Two taper roller bearings carry a hollow spindle, and their preload has to be set once at assembly and then stay. Design the nut that does it.

The spindle's thread is M120 × 2. From the face that the nut presses on, 10.5 mm of spindle remains, and nothing should stick out past its end. The nut presses on a thin sealing ring, which is flat out to 156 mm across; beyond that its lip must stay free. A welding pipe passes through the middle.

It holds the preload and a share of 350 N·m when the spindle lies on its side. The fitter sets it by hand with a spanner. Dust and spatter fall around it. One per machine, 150 a year.

Four 5 mm holes on a 134 mm circle take a pin spanner. They are simply drilled, where notches for a hook spanner would have to be milled.

The nut is 10 mm thick and stays 0.5 mm inside the spindle's end. That still gives nearly five turns of thread, ample on a 120 mm diameter. Outside it is 146 mm across. It presses on a broad band of the sealing ring and stays 5 mm inside the start of the lip.

To keep the setting, an M5 set screw runs in from the rim at mid-thickness and presses on the thread. It goes in with thread locker, because the nut may stop at any angle and a tab washer would need it to stop at a notch.

C45 bar, turned and drilled, matches the spindle in strength.

CAD program (build123d, mm):

```python
"""Ring nut."""

import math
from build123d import *

def sin(degrees):
    return math.sin(math.radians(degrees))


def cos(degrees):
    return math.cos(math.radians(degrees))


def polar(radius, degrees):
    return radius * cos(degrees), radius * sin(degrees)


UP = (Align.CENTER, Align.CENTER, Align.MIN)
TAPER_BORE = 120
RING_D, RING_T, RING_HOLES, RING_HOLE_D, RING_PCD = 146, 10, 4, 5, 134


def seat(origin, z, x=None):
    """A place at origin whose z axis points along z."""
    return Plane(origin=origin, x_dir=x, z_dir=z).location


def rounded(corners):
    """A polygon from (x, y) or (x, y, radius) corners."""
    with BuildSketch(mode=Mode.PRIVATE) as outline:
        add(Face(Wire.make_polygon([c[:2] for c in corners])))
        for x, y, radius in (c for c in corners if len(c) == 3):
            fillet(outline.vertices().sort_by_distance((x, y, 0))[0], radius)
    face = outline.sketch.face()
    return face if face.normal_at().Z > 0 else -face


def turned(profile):
    """The solid that (radius, z) corners sweep about z."""
    return Solid.revolve(Plane.XZ * rounded(profile), 360, Axis.Z)


RING_PIN_HOLES = [polar(RING_PCD / 2, 45 + 360 / RING_HOLES * k) for k in range(RING_HOLES)]  # for a pin spanner

r, bore = RING_D / 2, TAPER_BORE / 2
with BuildPart() as nut:
    add(turned([(bore, 0), (r - 0.5, 0), (r, 0.5), (r, RING_T), (bore, RING_T)]))
    with Locations(*RING_PIN_HOLES):
        Hole(RING_HOLE_D / 2)
    with Locations(seat((0, 0, RING_T / 2), (1, 0, 0))):  # M5 set screw
        Cylinder(2.5, RING_D, align=UP, mode=Mode.SUBTRACT)

result = nut.part
```
